On a paint-marking trailer, two nozzle carriers slide by hand along a round rail of 20 mm diameter, and a stop near each end limits them. This part is one half of that stop, twenty a year. The other half is given: a block 32 mm wide along the rail, 50 mm high and 20 mm thick, with two 6.6 mm holes 17 mm above and below the rail's axis. M6 × 35 screws enter through it, over locking washers 1.8 mm thick, and 1 mm must stay open between the halves. The stop has to hold where it is set when a carrier is shoved against it with 150 N, in rain and paint.

The stop holds by friction, so it can be set anywhere and leaves no marks on the rail. Two halves grip on both sides; at a coefficient of 0.15, 150 N needs 500 N of clamping, or 250 N a screw, which is a light load for M6.

I match the given half at 32 × 50 × 20 mm and tap the two holes M6, so there are no loose nuts. After washer, first half and gap, about 12 mm of screw is left for the thread, twice its diameter. That is right for aluminium.

The 20 mm groove is milled about the rail's axis and the split face stands 0.5 mm back from it, so the screws close on the rail and not on the other block. The two outer edges along the rail get 2 mm chamfers. For twenty a year, milling 6061-T6 flat bar needs no tooling.

CAD program (CadQuery, mm):

```python
"""Half of the rail stop. The rail's axis lies along x through the origin; y is up, and z points away from the other half."""

import cadquery as cq

RAIL_D = 20
CLAMP_W, CLAMP_H, CLAMP_T, CLAMP_GAP, CLAMP_SCREWS, CLAMP_CHAMFER = 32, 50, 20, 1, 34, 2

height = CLAMP_H
holes = [(CLAMP_SCREWS / 2, 6)]

block = (
    cq.Workplane("XY", origin=(0, 0, CLAMP_GAP / 2))
    .box(CLAMP_W, height, CLAMP_T, centered=(True, True, False))
    .faces(">Z")
    .edges("|X")
    .chamfer(CLAMP_CHAMFER)
    .cut(cq.Workplane("YZ").circle(RAIL_D / 2).extrude(CLAMP_W, both=True))
)
for y, d in holes:
    block = (
        block.faces(">Z")
        .workplane(origin=(0, 0, 0))
        .pushPoints([(0, y), (0, -y)])
        .hole(d)
    )

result = block
```
